A shaking frame is guided by flat leaf springs in two planes, one above the other. This pillar holds the fixed ends of one upper and one lower leaf, and so sets the distance between the planes.

Take the top of the lower leaf as Z 0 and the middle of the clamped area as X 0, Y 0.
- The underside of the upper leaf must lie at Z 51, parallel to the lower one; the moving ends have the same spacing.
- Both leaves are 18 mm wide in X and are clamped over 30 mm in Y.
- Upper leaf: two 4.3 mm holes at Y ±8. Lower leaf: two 5.3 mm holes at Y ±8, with screws coming up from below.
- A housing panel stands 12 mm from the middle on one side in X.
- On the other side is a corner of the shaking frame, rounded to 6 mm. Its edges lie 10 mm from the pillar's middle in X and 12 mm in Y, towards the moving ends. It moves 5 mm up and down beside the pillar.

At the stops the upper leaf pushes up or down with 115 N, acting 70 mm from the pillar's middle. Make 400 a year; two go into each machine.

What counts is that the two ends are parallel and 51 mm apart. If they are not, the leaves are twisted when they are clamped. So the block is milled, with both ends machined square to the sides.

The plan is 20 x 30 mm. That covers the leaf's 18 mm width and the whole clamped length, and leaves 2 mm to the panel. The frame's rounded corner passes the pillar's edge at 0.7 mm; that is enough, as the frame only moves up and down there, but the plan can't grow on that side.

The upper leaf bends the pillar with 115 N x 70 mm = 8 N·m. Over a section modulus of 20 x 30²/6 = 3000 mm³ that is under 3 MPa, so 6061 aluminium is ample.

The lower end has two M5 threads 13 mm deep, the upper end two M4 threads 14 mm deep. They share the same lines at Y ±8, with 24 mm of solid metal between them. Tumbling takes off the burrs, and the block is left bare.

CAD program (CadQuery, mm):

```python
"""Guide block."""

import cadquery as cq

BASE_T = 20
RIDE = 5  # the machine's base plate stands this far off the floor
DECK = RIDE + BASE_T
MOUNT_H = 30
SLAB_Z = DECK + MOUNT_H
SLAB = (524, 306, 25)
CHASSIS_Z = SLAB_Z + SLAB[2]
CHASSIS = (492, 266, 12)
CHASSIS_TOP = CHASSIS_Z + CHASSIS[2]
MOTOR_L = 56
LIFT_T = 12
LIFT_Z = CHASSIS_TOP + MOTOR_L
LIFT_TOP = LIFT_Z + LIFT_T
LEAF_W = 30
LEAF_PITCH = 8
GUIDE_LEAF_T = 2
GUIDE_BLOCK_T = 20
GUIDE_FOOT_T = 15
GUIDE_BLOCK_SCREWS = [(0, -LEAF_PITCH), (0, LEAF_PITCH)]
LOWER_GUIDE_Z = CHASSIS_TOP + GUIDE_FOOT_T  # two planes of leaves keep the shaking frame level
GUIDE_BLOCK_Z = LOWER_GUIDE_Z + GUIDE_LEAF_T


def guide_block(top, m):
    """Its milled ends stand between an upper and a lower guide leaf; screws of size m come from below."""
    height = top - GUIDE_BLOCK_Z
    return (
        cq.Workplane("XY")
        .box(GUIDE_BLOCK_T, LEAF_W, height, centered=(True, True, False))
        .faces("<Z")
        .workplane(origin=(0, 0, 0))
        .pushPoints(GUIDE_BLOCK_SCREWS)
        .hole(m, 13)
        .faces(">Z")
        .workplane(origin=(0, 0, 0))
        .pushPoints(GUIDE_BLOCK_SCREWS)
        .hole(4, 14)
    )


result = guide_block(LIFT_TOP, 5)
```
